- Swings with the thigh about a hip shaft, and carries a fork that lets the leg move sideways.
- Datum: hip axis, middle of a 9 mm wide slot; x outboard, y rearward, z up.
- Shaft: 7.97 mm with two flats 6.38 mm apart, facing fore and aft; 4.2 N m.
- Two fixed 5 mm pins cross the slot at (y, z) = (18.8, -8.2) and (-15.4, 13.6). From the position given here the hub swings 35° back to the first and 100° forward to the second, with 17 N m on either.
- Fork pin: 4 mm, fore and aft at z = -30, in bushes of 5.5 mm outside with 1 mm flanges. The fork's cheeks are 20.7 mm apart.
- The fork's yoke has its back 4.3 mm outboard of the pin and its top 8.6 mm below it. From 0.6 mm outboard of the back, a bevel falls away outboard at 45°. The yoke must stop at 20° inward and 45° outward, with 15.8 N m.
- A housing outboard of the slot ends 28 mm from the axis.
- Sweat and rain; 4,000 a year, same piece on both sides.

At 11 mm from the fork pin, the sideways stops see 15.8 / 0.011 = 1.4 kN on small faces. That calls for 7075-T6, milled from flat bar and nickel-plated against sweat.

The body is 8 mm thick, leaving 0.5 mm each side in the slot. A hollow of 2.7 mm radius in each flank of the neck fits a stop pin, so the load spreads over an arc. The neck between them is 16 mm wide.

The knuckle is 18.5 mm wide and takes both bushes. Below it a tongue lies flat on the yoke's back at 20° inward. Above the yoke a nose reaches 12 mm outboard, just under the housing, and stops the fork at 45°. The bush bore leaves only 1.25 mm of metal on its inboard side: a place to watch.

The shaft's hole is broached to its own section, with 0.06 mm over the flats. The outline is symmetric fore and aft, so one piece serves both hips.

The part in build123d (millimetres):

```python
"""Hub."""

import math
from build123d import *

ADDUCTION = 20
ABDUCTION = 45
LEAD_IN = 0.4
SHAFT_D = 8
HUB_FLATS = 6.38
HUB_FIT = 0.06
HUB_T = 8
HUB_W = 22
KNUCKLE_W = 18.5
KNUCKLE_Z = -30
KNUCKLE_BORE = 5.5
STOP_D = 5
STOP_AT = (10.7, -17.5)
STOP_SEAT_R = 2.7
TONGUE_ROOT, TONGUE_L = -8.7, 14  # the hub's tongue lies flat on the back of the fork's yoke at the inward limit
NOSE_ROOT, NOSE_X, NOSE_TOP, NOSE_R = 8.5, 12, 1.2, 1  # its nose, under the housing, lies flat on the yoke's bevel at the outward limit
YOKE_X = 4.3
YOKE_Z = -8.6
YOKE_LAND = 0.6
sin, cos, tan = (lambda a, f=f: f(math.radians(a)) for f in (math.sin, math.cos, math.tan))


def tangent(a, b):
    """The outward direction, in degrees, of the line that runs from circle a to circle b."""
    dx, dy = b[0] - a[0], b[1] - a[1]
    return math.degrees(math.atan2(dy, dx) - math.acos((a[2] - b[2]) / math.hypot(dx, dy)))


def contour(circles, grow=0.0):
    """The face inside a band laid anticlockwise round the circles, grown all round."""
    ways = [tangent(a, b) for a, b in zip(circles, circles[1:] + circles[:1])]
    rim = lambda c, a: (c[0] + (c[2] + grow) * cos(a), c[1] + (c[2] + grow) * sin(a))
    edges = []
    for c, following, come, go in zip(circles, circles[1:] + circles[:1], ways[-1:] + ways[:-1], ways):
        turn = (go - come) % 360 - (360 if c[2] < 0 else 0)
        edges += [Edge.make_three_point_arc(rim(c, come), rim(c, come + turn / 2), rim(c, go)), Edge.make_line(rim(c, go), rim(following, go))]
    return Face(Wire(edges))


def drafted(circles, start, end, draft=0.0, grow=0.0, on=Plane.YZ):
    """The contour, drawn from one level of a plane to another, narrowing by the draft."""
    levels = ((start, grow), (end, grow - abs(end - start) * tan(draft)))
    return Solid.make_loft([on.offset(level) * contour(circles, g).outer_wire() for level, g in levels], True)


def post(at, d, start, end, draft=0.0, on=Plane.YZ):
    """A boss or a hole of diameter d at its start."""
    foot, length = Plane(on.from_local_coords((*at, start)), z_dir=on.z_dir * math.copysign(1, end - start)), abs(end - start)
    return Solid.make_cone(d / 2, d / 2 - length * tan(draft), length, foot) if draft else Solid.make_cylinder(d / 2, length, foot)


def lead_in(at, d, level, way, on=Plane.YZ):
    """The chamfer at the mouth of a bore that runs from a level, one way (1 or -1) along the plane's normal."""
    return post(at, d + 2 * LEAD_IN, level, level + way * (LEAD_IN + 0.1), 45, on)


def edges_at(piece, level, on=Plane.YZ):
    return [e for e in piece.edges() if all(abs(on.to_local_coords(e @ t).Z - level) < 1e-4 for t in (0, 0.4, 1))]


HUB_BORE, HUB_SLOT = SHAFT_D + 0.02, HUB_FLATS + HUB_FIT  # broached to the shaft's own section, so that its round sides bear over their width


def hub_outline():
    """In (y, z) about the hip axis: a round head, a hollow for each stop pin, the knuckle, and its tongue."""
    w, k, r, tip = HUB_W / 2, KNUCKLE_W / 2, STOP_SEAT_R, KNUCKLE_Z - TONGUE_L
    push = Vector(-STOP_AT[1], STOP_AT[0]).normalized()  # the pin bears square to its radius
    y, z, _ = Vector(STOP_AT) + push * (r - STOP_D / 2)
    edge = 0.4
    lip = (k - edge, z - math.sqrt((r + edge + 0.01) ** 2 - (y - k + edge) ** 2), edge)
    half = [(k - 1, tip + 1, 1), lip, (y, z, -r)]
    return half + [(0, 0, w)] + [(-y, z, r) for y, z, r in half[::-1]]


def bevel_level(x, z):
    """How high a point of the fork stands above the pin when the leg is right out."""
    return x * sin(ABDUCTION) + z * cos(ABDUCTION)


NOSE_LOW = bevel_level(YOKE_X + YOKE_LAND, YOKE_Z)
TONGUE_FACE = [((YOKE_X + z * sin(ADDUCTION)) / cos(ADDUCTION), z) for z in (-TONGUE_L, TONGUE_ROOT)]


def hub_side():
    """In (x, z) about the knuckle's pin: the tongue, the hollow in which the yoke swings, and the nose."""
    t, top = HUB_T / 2, HUB_W - KNUCKLE_Z
    with BuildSketch() as side:
        Polygon((-t, top), (-t, -TONGUE_L), *TONGUE_FACE, (NOSE_ROOT, NOSE_LOW), (NOSE_X, NOSE_LOW), (NOSE_X, NOSE_TOP), (t, NOSE_TOP), (t, top), align=None)
        fillet(side.vertices().sort_by_distance((t, NOSE_TOP, 0))[0], NOSE_R)
    return side.sketch


with BuildPart() as hub:
    add(drafted(hub_outline(), -HUB_T / 2, NOSE_X))
    extrude(Pos(0, 0, KNUCKLE_Z) * (Plane.XZ * hub_side()), HUB_W, both=True, mode=Mode.INTERSECT)
    with BuildSketch(Plane.YZ):
        Circle(HUB_BORE / 2)
        Rectangle(HUB_SLOT, HUB_BORE + 1, mode=Mode.INTERSECT)
    extrude(amount=HUB_T, both=True, mode=Mode.SUBTRACT)
    chamfer([e for e in edges_at(hub, HUB_T / 2) if (e @ 0.5).length < HUB_BORE], LEAD_IN)
    add(post((0, KNUCKLE_Z), KNUCKLE_BORE, -HUB_W, HUB_W, on=Plane.XZ), mode=Mode.SUBTRACT)
    add([lead_in((0, KNUCKLE_Z), KNUCKLE_BORE, k * KNUCKLE_W / 2, -k, Plane.XZ) for k in (1, -1)], mode=Mode.SUBTRACT)

result = hub.part
```
